- Leads filtered compressed air from a roof inlet to the manifold that feeds three regulators, in a low deck at the top of a cabinet.
- Datum: x from the cabinet's left side, y from the front, z from the floor.
- It starts at the weld end of a 12.7 mm face-seal gland, pointing down, at x 1295, y 380, z 1814.5.
- It ends in a manifold's socket, 12.8 mm bore and 10 mm deep. The socket's mouth faces right, at x 1160, y 213.5, z 1682.5.
- The deck's floor is at z 1670. Three regulators hang from z 1775 up, at x 1055, 1215 and 1375: one over the manifold, two to its right on the same line. A wall stands at x 1628.
- Air at 5.5 to 7 bar. At full pumping rate about 30 L/min flows, measured at line pressure.
- Leaks can't easily be reached once the deck is fitted out.
- 40 a year.

Joints are what leak, so this is one length of tube with a weld at each end and none between. Three bends of 40 mm radius replace three elbows and their welds. At 40 a year a tube bender does this without special tooling.

The tube is 12.7 × 1.2 mm in 316L, the size of the gland and the socket. Its 10.3 mm bore passes 30 L/min at 6 m/s (0.0005 m³/s over 83 mm²). At 7 bar the wall sees 0.7 × 10.3 / 2.4 = 3 MPa, so its thickness is for bending and welding, not for pressure.

From the gland it drops 132 mm, runs right to x 1420, forward to the manifold's line, then back left into the socket. The level part lies 6 mm above the deck's floor, well under the regulators. The shortest straight between two bends is 45 mm. The last leg is straight for 230 mm, so the end slides squarely into its socket.

The model, in CadQuery:

```python
"""Air header. The origin is the corner under the gland, at x 1295, y 380, z 1682.5 in the cabinet; the axes run the same way as the cabinet's."""

import cadquery as cq

TOP = 2065
TUBE = 40
SKIN = 1.5
ROOF = TOP + SKIN
BAY = 1630
MID = (TUBE + BAY) / 2
SHELF = 1670
GAUGE_Y = 180
GAUGE_PITCH = 160
GAUGE_XS = [MID + s * (220 + GAUGE_PITCH * k) for s in (-1, 1) for k in range(3)]
GAUGE_PLATE_XS = GAUGE_XS[1::3]
GAS_PORTS = ((1295, 380), (1580, 380))
GAS_TUBE = 12.7
REGULATOR_WAYS = 32
GAS_FILTER = (50, 150)  # diameter, and length over its tips
MANIFOLD_BAR, MANIFOLD_ENDS, MANIFOLD_SOCKET = 25, (-180, 180), 10  # ends from the middle outlet
MANIFOLD_XS, MANIFOLD_Y, MANIFOLD_Z = [x - GAUGE_PITCH - 75 for x in GAUGE_PLATE_XS[::-1]], GAUGE_Y + SKIN + REGULATOR_WAYS, SHELF + MANIFOLD_BAR / 2
PIPE_R = 40
GAS_WALL = 1.2
SMALL_BORE = GAS_TUBE - 2 * GAS_WALL
STUB = 22
GLAND = 40


def bent(points, d, bore, radius):
    path = cq.Wire.makePolygon([cq.Vector(*p) for p in points]).fillet(radius)
    start = cq.Plane(origin=points[0], normal=cq.Vector(*points[1]) - cq.Vector(*points[0]))
    return cq.Workplane(start).circle(d / 2).circle(bore / 2).sweep(path)


GAS_FILTER_Z = ROOF - STUB - GLAND - GAS_FILTER[1] / 2


def header_bend(port, manifold_x, *turns):
    """From the filter down to the shelf, and along it into the manifold."""
    level = [port, *turns, (turns[-1][0], MANIFOLD_Y), (manifold_x + MANIFOLD_ENDS[1] - MANIFOLD_SOCKET, MANIFOLD_Y)]
    fall = GAS_FILTER_Z - GAS_FILTER[1] / 2 - GLAND - MANIFOLD_Z
    return [(0, 0, fall), *[(x - port[0], y - port[1], 0) for x, y in level]], GAS_TUBE, SMALL_BORE, PIPE_R


AIR_HEADER_BEND = header_bend(GAS_PORTS[0], MANIFOLD_XS[0], (1420, GAS_PORTS[0][1]))

result = bent(*AIR_HEADER_BEND)
```
